A painted ABS side panel is held near its upper edge by a disc magnet, 20 mm in diameter and 5 mm thick, that grips a flat steel plate behind it. This part carries the magnet on the panel's inner face, which lies parallel to the plate and 23.5 mm from it; the magnet must touch the steel first, it pulls with up to 80 N each time the panel is taken off, and no fixing may show outside. Indoor use, 40 pieces a year.

With nothing allowed to show outside, the post is bonded to the panel, and the bond has to outlast the magnet. A 40 mm flange, 3 mm thick, spreads 80 N over 1,257 mm², which is only 0.06 MPa. A 3 mm radius leads from it into the 26 mm shaft.

With its magnet, the post spans the full 23.5 mm. At its free end a pocket of 20.3 mm takes the magnet with room for adhesive. The rim round it stops 0.5 mm short, so steel meets magnet and not plastic, and the grip stays at its full strength.

Forty small pieces a year do not justify a mould. They are printed in PA12, in the gaps between larger parts of the same powder bed, and stay unpainted because nobody sees them.

The model, in build123d:

```python
"""Magnet post. Bonded into a side panel; its magnet holds on the steel plate behind it. The plate's face is z = 0, and z runs toward the panel"""

import math
from build123d import *

Z = Vector(0, 0, 1)
SKIN = 3
BODY_Y = 385
ARCH_T = 31
HOOP_D = 22
HOOP_FOOT_T = 6
MAGNET_D, MAGNET_T = 20, 5


def corners(points, inset=0, closed=True):
    """Each corner of a profile moved inward (an open one: to its left), as one point or as the three points of its arc."""
    spots, found = [Vector(p[0], p[1]) for p in points], []
    hand = math.copysign(1, sum(a.cross(b).Z for a, b in zip(spots, spots[1:] + spots[:1]))) if closed else 1
    for i, spot in enumerate(spots):
        a, b = (spot - spots[i - 1]).normalized(), (spots[(i + 1) % len(spots)] - spot).normalized()
        if not closed:
            a, b = (b if i == 0 else a), (a if i == len(spots) - 1 else b)
        turn = math.atan2(a.cross(b).Z, a.dot(b))
        radius = points[i][2] - inset * math.copysign(1, turn * hand) if len(points[i]) > 2 else 0
        found.append(rounded(spot + Z.cross(a + b) * (hand * inset / (1 + a.dot(b))), a, b, radius))
    return found


def rounded(spot, a, b, radius):
    """The corner between the directions a and b."""
    if radius <= 0:
        return (spot,)
    half = math.radians(a.get_angle(b)) / 2
    run = radius * math.tan(half)
    return spot - a * run, spot + (b - a).normalized() * (radius / math.cos(half) - radius), spot + b * run


def chain(found, closed=True):
    """The lines and arcs through corners."""
    run = []
    for i, corner in enumerate(found):
        if len(corner) > 1:
            run.append(Edge.make_three_point_arc(*corner))
        if closed or i < len(found) - 1:
            run.append(Edge.make_line(corner[-1], found[(i + 1) % len(found)][0]))
    return Wire(run)


def outline(points, inset=0):
    """The sketch of a profile."""
    return Face(chain(corners(points, inset)))


def turned(profile, mode=Mode.ADD):
    """Feature: a profile of (radius, z) revolved about Z."""
    revolve(Plane.XZ * outline(profile), Axis.Z, mode=mode)


HOOP_Y = BODY_Y - ARCH_T / 2
FOOT_Y = HOOP_Y - HOOP_D / 2 - HOOP_FOOT_T

r, reach = MAGNET_D / 2 + 0.15, BODY_Y - SKIN - FOOT_Y - HOOP_FOOT_T
with BuildPart() as part:
    turned([(0, MAGNET_T), (r, MAGNET_T), (r, 0.5), (13, 0.5), (13, reach - 3, 3), (20, reach - 3), (20, reach), (0, reach)])

result = part.part
```
